Water flung sideways by a scrubbing brush has to stay within reach of the squeegee behind it. This part is the flap that stops it, one on each side of the deck.

Heights are from the floor, with new brushes. The flap is clamped against an upright steel face 190 mm wide, which ends 34 mm up. Three M4 screws at 46 mm height, one in the middle and one 70 mm to each side, go through it and through a 2 mm strap that covers 35 to 57 mm.

As the bristles wear, the deck sinks by up to 27 mm and takes the flap with it. The floor is wet, gritty and sometimes oily, with detergent. 600 a year.

A flap that starts 1 mm above the floor and sinks 27 mm is driven 26 mm into it and has to fold, so it is rubber: 3 mm NBR, which stands oil and detergent. It is flat, and at 600 a year a simple cutting die makes outline and holes in one stroke.

It is 190 mm wide, like the face behind it, and 61 mm high. The lower edge hangs 1 mm above the floor with new brushes, close enough to hold back the water without dragging. Below the strap 34 mm hang free, more than the 27 mm of wear, so the rubber can bend before the steel comes down.

The top edge ends at 62 mm, above the strap, so the strap clamps on rubber over its whole height. Three 4.5 mm holes take the M4 screws. The lower corners are rounded to 12 mm and the upper ones to 3 mm.

The model, in FreeCAD:

```python
"""Skirt, drawn flat: x runs along its width and y up, with y = 0 at the deck's top, 70 mm above the floor; z = 0 lies on the steel face."""

import FreeCAD as App
import Part
from FreeCAD import Vector

CLEAR = {3: 3.4, 4: 4.5, 5: 5.5, 6: 6.6, 8: 9, 10: 11}  # ISO 273, medium
DECK_Z = 60
DECK_T = 10
DECK_TOP = DECK_Z + DECK_T
SKIRT_HALF = 95
SKIRT_SCREWS = [(u, -24) for u in (-70, 0, 70)]
BLADE_T = 3

SKIRT_LOW = 1 - DECK_TOP
SKIRT_HIGH = -8


def round_corners(shape, y, r):
    """Rounds the two upright edges at a height y of the outline."""
    edges = [
        e for e in shape.Edges
        if abs(e.CenterOfMass.y - y) < 1e-4 and abs(e.CenterOfMass.z - BLADE_T / 2) < 1e-4
    ]
    return shape.makeFillet(r, edges)


def holes(shape, spots, d, start, end):
    """A pattern of holes between two heights."""
    for x, y in spots:
        shape = shape.cut(Part.makeCylinder(d / 2, end - start, Vector(x, y, start)))
    return shape


skirt = Part.makeBox(2 * SKIRT_HALF, SKIRT_HIGH - SKIRT_LOW, BLADE_T, Vector(-SKIRT_HALF, SKIRT_LOW, 0))
skirt = round_corners(skirt, SKIRT_LOW, 12)
skirt = round_corners(skirt, SKIRT_HIGH, 3)
skirt = holes(skirt, SKIRT_SCREWS, CLEAR[4], 0, BLADE_T)

result = skirt
Part.show(result)
```
